Background: a mobile MRI scanner of 505 kg needs a base between its magnet and its casters.

From the base's centre, in mm:
- Four casters with M16 stems, 20 long, at (±460, ±270). They swivel, and their wheels trail by 62.
- The magnet's two upright end plates stand on top. Each is 20 thick, and its load comes down through a leg on each side, from x = 280 to 396. M10 bolts come up from below at (±355, −242) and (±355, 118). Take 1.25 kN on each leg.
- Cover posts, M6, on top at (±360, ±279) and (±462, ±130).
- An equipment box hangs below on M6 screws at (±317, ±150).
- The covers leave room for 1,120 × 720.
- It must not be magnetic. Hands and cables meet its edges.
- One per scanner, 40 a year.

Every neighbour bolts on from above or below, so a single flat plate does the job without welding. I use 20 mm aluminium 6061-T6, laser-cut, with holes drilled and tapped in a jig.

The thickness gives the 20 mm caster stems full thread. It is also strong: a rear leg stands 152 mm from its caster's line on a 540 mm span, and with the front leg's share the side strip bends by about 146 N m. The strip is 260 mm wide, less its holes, which makes about 9 MPa. Across the plate, the legs stand 122 mm inside the casters, which makes about 19 MPa in the 151 mm band in front of the opening. Wheels that trail outward raise these to about 13 and 28 MPa.

The plate is 1,040 × 660 mm, enough to carry metal 60 mm past the caster centres, with corners of 60 mm radius. A 520 × 260 mm opening between the end plates saves 7 kg. The end plates' bolts pass through 11 mm holes; all other holes are threaded. The edges are broken by 0.3 mm.

The model, in build123d:

```python
"""Chassis. Its centre is at x = 0, y = 349, and its underside at z = 0; the front is toward -y."""

from build123d import *

MID_Y = 349
SLAB_Y = 50
CHASSIS_W = 1040
CHASSIS_L = 660
THICK = 20
BIG_CASTER_X = 460
BIG_CASTER_Y = 270
BOX_W = 604
BOX_FLANGE = 25
BOX_SCREW_Y = 150
CRADLE_Y = 97
CRADLE_BOLT_X = 355
LAYER_PITCH = 72
LAYERS = 6
CLEAR = {2.5: 2.9, 3: 3.4, 4: 4.5, 5: 5.5, 6: 6.6, 8: 9, 10: 11, 12: 13.5, 16: 17.5}
PZ = (0, 0, 1)
STANDING = (Align.CENTER, Align.CENTER, Align.MIN)
SIDES = (-1, 1)


def corners(x, y):
    return [(sx * x, sy * y) for sy in SIDES for sx in SIDES]


def facing(at, along):
    """A place whose z points along the given way."""
    return Plane(origin=at, z_dir=along).location


def outline(*points):
    """A sketch through the points; a third number rounds that corner."""
    with BuildSketch(mode=Mode.PRIVATE) as sketch:
        with BuildLine():
            Polyline(*[p[:2] for p in points], close=True)
        make_face()
        for p in points:
            if len(p) > 2 and p[2]:
                fillet(sketch.vertices().sort_by_distance((p[0], p[1], 0))[0], p[2])
    return sketch.sketch


def oblong(x0, x1, y0, y1, r=0):
    return outline((x0, y0, r), (x1, y0, r), (x1, y1, r), (x0, y1, r))


def prism(sketch, start, end, plane=Plane.XY, mode=Mode.ADD):
    extrude(plane.offset(start) * sketch, amount=end - start, dir=plane.z_dir, mode=mode)


def block(x0, x1, y0, y1, z0, z1, r=0, mode=Mode.ADD):
    prism(oblong(x0, x1, y0, y1, r), z0, z1, mode=mode)


def boss(at, along, d, length, mode=Mode.ADD):
    with Locations(facing(at, along)):
        Cylinder(d / 2, length, align=STANDING, mode=mode)


def bore(at, along, d, depth):
    boss(at, along, d, depth, Mode.SUBTRACT)


LAYERS_Y = [CRADLE_Y + LAYER_PITCH * k for k in range(LAYERS)]
BIG_CASTERS = [(x, MID_Y + y) for x, y in corners(BIG_CASTER_X, BIG_CASTER_Y)]
CRADLE_BOLTS = [(s * CRADLE_BOLT_X, y + THICK / 2) for y in (LAYERS_Y[0], LAYERS_Y[-1]) for s in SIDES]
SKIRT_END_SCREW, SKIRT_SIDE_SCREW = (360, MID_Y - SLAB_Y - 20), (462, 130)
SKIRT_SCREWS = [(x, MID_Y + y) for at in (SKIRT_END_SCREW, SKIRT_SIDE_SCREW) for x, y in corners(*at)]
BOX_SCREWS = [(x, MID_Y + y) for x, y in corners(BOX_W / 2 + BOX_FLANGE - 10, BOX_SCREW_Y)]

with BuildPart() as part:
    block(-CHASSIS_W / 2, CHASSIS_W / 2, MID_Y - CHASSIS_L / 2, MID_Y + CHASSIS_L / 2, 0, THICK, 60)
    block(-260, 260, 170, 430, 0, THICK, 40, Mode.SUBTRACT)
    for places, d in ((BIG_CASTERS, 16), (CRADLE_BOLTS, CLEAR[10]), (SKIRT_SCREWS + BOX_SCREWS, 6)):
        for x, y in places:
            bore((x, y, 0), PZ, d, THICK)

result = part.part
```
